Two of these hold down the lid of a running centrifuge. Each turns 23° on an 8 mm shoulder screw in an upright steel plate; take that pivot as datum. When locked, it bears down on the edge of a 3 mm thick strike, 37 mm straight above, through a window 16 mm high. The strike may arrive up to 6 mm too high and must be drawn down. A tie rod and, on one of the two, a drive rod attach by M6 screws 30 and 48 mm below the pivot, with nuts behind that move in an opening of the plate from 19 to 55 mm below the pivot. On the other, a switch plunger touches the tail 50 mm down and 8 mm off centre when locked, and a second one when open. A pull on the lid puts 690 N on one. We need 2,000 a year, for dry indoor use.

The load comes from the side of the body, so bending decides the section. With 5 mm S355 and a neck 20 mm wide whose middle is 16 mm off the load line, 690 N gives 690/100 + 690 x 16/333 = 40 MPa. Yield would come near 6 kN. The part is laser-cut flat and zinc-plated.

The strike bears straight above the pivot, so a pull on the lid does not turn the hook open. The nose reaches 12 mm past the pivot line, and its underside climbs 6 mm toward the tip. That ramp catches a high strike and draws it down as the hook swings in. Opened by 23°, the tip clears the strike by about 4 mm.

The pivot eye is reamed to 8.1 mm, and the two rod holes are tapped M6. The tail is 16 mm wide, to meet the switches, and runs 14 mm past the lower hole, so its end still lies on the plate below the opening.

The model, in build123d:

```python
"""Hook, with its pivot at the origin and y up. The ramp under its nose catches a strike that arrives too high and draws it down. Its tail lies on the upright plate through all of its swing."""

from build123d import *

HOOK_REACH = 37
TIE_ARM = 30
LINK_ARM = 48
HOOK_T = 5
EYE = 8.1
NOSE_L = 12
NOSE_RISE = 6


def outline(*corners):
    """A face through corners (x, y) or (x, y, radius)."""
    with BuildSketch() as face:
        Polygon(*[c[:2] for c in corners], align=None)
        for x, y, radius in (c for c in corners if len(c) == 3):
            fillet(face.vertices().sort_by_distance((x, y, 0))[0], radius)
    return face.sketch


def holes(points, d, depth=None, plane=Plane.XY):
    """Holes square to a plane: depth to each side of it, or right through."""
    with Locations(plane), Locations(*[tuple(p)[:2] for p in points]):
        Hole(d / 2, depth)


nose, tail, back = HOOK_REACH, -LINK_ARM - 14, 26
with BuildPart() as hook:
    with BuildSketch():
        add(outline((-8, tail, 7.5), (8, tail, 7.5), (8, -20, 10), (back, 0, 10), (back, nose + 13, 12), (-NOSE_L, nose + 13, 5), (-NOSE_L, nose + NOSE_RISE, 1),
                    (-2, nose), (6, nose, 3), (6, 14, 4), (-12, 8, 8), (-8, -20, 10)))
    extrude(amount=HOOK_T)
    holes([(0, 0)], EYE)
    holes([(0, -TIE_ARM), (0, -LINK_ARM)], 6)

result = hook.part
```
